- Handle by which a technician pulls an optical module out of a switch, between cabled neighbours.
- Datum: module's rear tip, x forwards; heat-sink face z=0; centre y=0.
- Holds two steel tangs, 0.4 thick, at |y| 8.2–8.6, z 1.2–6.4, ending at x 77. Each has 1.2 holes at x 73.6 and 75.7, z 2.65 and 4.95.
- Module's nose ends at x 70.8.
- A plug sleeve 12.4×7.7 and a dust cap 13.8 wide, both centred on z 4.4, must pass through the middle.
- Width at most 21; reach at most x 135.
- Pull 30 N, shared by both tangs. It must yield sideways when a cable boot leans on it.
- 0–70 °C, 100,000 a year.

A handle that cables may push aside should be soft, so I mould it in TPU straight over the tangs. The resin flows through their eight holes. At 15 N a side, four plugs of 1.2 mm sheared at both faces carry 15/(8 x 1.13) = 1.7 MPa.

The tab is a loop 46.6 mm long and 18.7 mm wide. Its two rails leave 14.9 mm between them, so the plug and the 13.8 mm cap pass between them. The loop's closed end, at z 1.3–3.9, lies in the plug's way and must dip 3.4 mm to let it by. In TPU of Shore 55 D, with E about 150 MPa, both rails bending over some 35 mm need 3 x 150 x 5.6 x 3.4/35³ = 0.2 N for that. Each rail is 1.9 x 2.6 mm and, seen from above, centred on its tang; 15 N gives about 3 MPa in tension, and the rails' wave adds bending until it straightens.

Thicker blocks surround the tangs. At the far end a 1.3 mm web, sunk 0.8 mm below the rim, gives the finger an edge to pull on.

The model, in FreeCAD:

```python
"""Pull tab. x = 0 at its rear face, 72 from the module's rear tip, and x points back to the module; y and z are the brief's.
TAB_X, JOG, TANG_END and TANG_HOLES count from the module's rear tip, negative forwards."""

import FreeCAD as App
import Part
from FreeCAD import Vector
from math import atan, cos, hypot, radians, sin, tan

HEIGHT = 8.5
STRIP, ARM_OUT = 0.4, 9.15
ARM_MID = ARM_OUT - STRIP / 2
TANG_LOW, TANG_HIGH, JOG, JOG_IN = 1.2, 6.4, -70.9, 0.55
TANG_END, TANG_HOLE, TANG_HOLES = -77, 1.2, [(x, z) for x in (-75.7, -73.6) for z in (2.65, 4.95)]
TAB_X, TAB_L, TAB_HALF, TAB_R, TAB_EDGE = -72, 46.6, 9.35, 5, 0.4
RAIL_W, RAIL_H, WAVE_R = 1.9, 2.6, 18
BLOCK_L, BLOCK_TOP, BLOCK_R = 6.5, 7.8, 2.2
WAVE = [(-BLOCK_L / 2, 1.6), (-17.5, 1.6), (-29.5, 4.5), (-38, 2.6), (-TAB_L - 1, 2.6)]  # the rails' middle line
RIM, GRIP_END, GRIP_T, GRIP_SUNK, OVAL_X, OVAL = 2.6, -36.6, 1.3, 0.8, -40.6, (10.5, 3.8, 0.15)
DRAFT = HEIGHT * tan(radians(0.6))


def outline(corners):
    """A closed wire with corners (point, radius)."""
    points = [point for point, _ in corners]
    bends = []
    for i, (point, radius) in enumerate(corners):
        back = (points[i - 1] - point).normalize()
        ahead = (points[(i + 1) % len(points)] - point).normalize()
        half_angle = back.getAngle(ahead) / 2
        reach = radius / tan(half_angle)
        middle = point + (back + ahead).normalize() * (radius / sin(half_angle) - radius)
        bends.append((point + back * reach, middle, point + ahead * reach))
    edges = []
    for i, (start, middle, end) in enumerate(bends):
        edges.append(Part.makeLine(bends[i - 1][2], start))
        if corners[i][1]:
            edges.append(Part.Arc(start, middle, end).toShape())
    return Part.Wire(edges)


def rounded(front, end, half, radius, grow=0, z=0):
    """A symmetric outline with round corners."""
    x0, x1, y = front - grow, end + grow, half + grow
    return outline([(Vector(*xy, z), radius + grow) for xy in ((x0, -y), (x1, -y), (x1, y), (x0, y))])


def upright(plan):
    """A rounded block with straight walls."""
    return Part.Face(rounded(*plan)).extrude(Vector(0, 0, HEIGHT))


def drafted(plan, grow):
    """A rounded block that grows by this much on its way up."""
    return Part.makeLoft([rounded(*plan), rounded(*plan, grow, HEIGHT)], True, True)


def wave_line(offset):
    """The corners (x, z, radius) of a line beside the rails' middle line."""
    slopes = [atan((z1 - z0) / (x1 - x0)) for (x0, z0), (x1, z1) in zip(WAVE, WAVE[1:])]
    corners = [(WAVE[0][0], WAVE[0][1] + offset, 0)]
    for (x, z), right, left in zip(WAVE[1:-1], slopes, slopes[1:]):
        middle, reach = (right + left) / 2, offset / cos((right - left) / 2)
        radius = WAVE_R - offset if right > left else WAVE_R + offset
        corners.append((x - reach * sin(middle), z + reach * cos(middle), radius))
    return corners + [(WAVE[-1][0], WAVE[-1][1] + offset, 0)]


def side_extrusion(corners, half):
    """A side view with corners (x, z, radius), extruded to both sides."""
    side = outline([(Vector(x, -half, z), radius) for x, z, radius in corners])
    return Part.Face(side).extrude(Vector(0, 2 * half, 0))


def is_crease(edge):
    """Whether two faces of the tab meet at an angle here."""
    span = edge.Vertexes[-1].Point - edge.Vertexes[0].Point
    across_rail = hypot(span.x, span.z) < 0.001 and edge.Length < RAIL_W + 0.1
    up_round_corner = edge.CenterOfMass.x < GRIP_END and abs(span.z) > 1
    return not (across_rail or up_round_corner)


def make_tangs():
    """The two steel tangs, round which the tab is moulded."""
    y = ARM_MID - JOG_IN
    corners = [
        (TANG_END, TANG_LOW, STRIP / 2),
        (JOG, TANG_LOW, 0),
        (JOG, TANG_HIGH, 0),
        (TANG_END, TANG_HIGH, STRIP / 2),
    ]
    tang = side_extrusion(corners, STRIP / 2).translated(Vector(0, y, 0))
    for x, z in TANG_HOLES:  # the pull tab keys through these
        tang = tang.cut(Part.makeCylinder(TANG_HOLE / 2, 2 * STRIP, Vector(x, y - STRIP, z), Vector(0, 1, 0)))
    return tang.fuse(tang.mirror(Vector(0, 0, 0), Vector(0, 1, 0)))


low, inner = WAVE[0][1] - RAIL_H / 2, TAB_HALF - RAIL_W

grip_plan = upright((1 - TAB_L, GRIP_END + 1.5, inner + 0.6, TAB_R - 1)).cut(
    upright((GRIP_END, 0, inner + 0.2, 1.8))
)
oval_z = WAVE[-1][1] + RAIL_H / 2 - GRIP_SUNK - OVAL[2]
oval_r, oval_y = OVAL[1] / 2, (OVAL[0] - OVAL[1]) / 2
p = [
    Vector(OVAL_X + x, y, oval_z)
    for x, y in (
        (oval_r, oval_y),
        (0, oval_y + oval_r),
        (-oval_r, oval_y),
        (-oval_r, -oval_y),
        (0, -oval_y - oval_r),
        (oval_r, -oval_y),
    )
]
oval_wire = Part.Wire(
    [
        Part.Arc(p[0], p[1], p[2]).toShape(),
        Part.makeLine(p[2], p[3]),
        Part.Arc(p[3], p[4], p[5]).toShape(),
        Part.makeLine(p[5], p[0]),
    ]
)
oval = Part.Face(oval_wire).extrude(Vector(0, 0, 1))
grip = (
    side_extrusion([*wave_line(GRIP_T / 2), *wave_line(-GRIP_T / 2)[::-1]], TAB_HALF)
    .translated(Vector(0, 0, (RAIL_H - GRIP_T) / 2 - GRIP_SUNK))
    .common(grip_plan)
    .cut(oval)
)

block = [
    (0, low, 0.6),
    (-0.1, TANG_HIGH + 0.2, 1),
    (-0.7, BLOCK_TOP, 0.6),
    (0.1 - BLOCK_L, BLOCK_TOP, BLOCK_R),
    (0.1 * RAIL_H / (BLOCK_TOP - low) - BLOCK_L, low + RAIL_H, 1),
]
tab = (
    side_extrusion([*block, *wave_line(RAIL_H / 2)[1:], *wave_line(-RAIL_H / 2)[:0:-1]], TAB_HALF + 1)
    .common(drafted((-TAB_L, 2 * TAB_R, TAB_HALF, TAB_R), -DRAFT))
    .cut(drafted((RIM - TAB_L, TAB_R, inner, TAB_R - RAIL_W), DRAFT))
)
tab = tab.makeFillet(TAB_EDGE, [edge for edge in tab.Edges if is_crease(edge)])

result = tab.fuse(grip).cut(make_tangs().translated(Vector(-TAB_X, 0, 0))).removeSplitter()
Part.show(result)
```
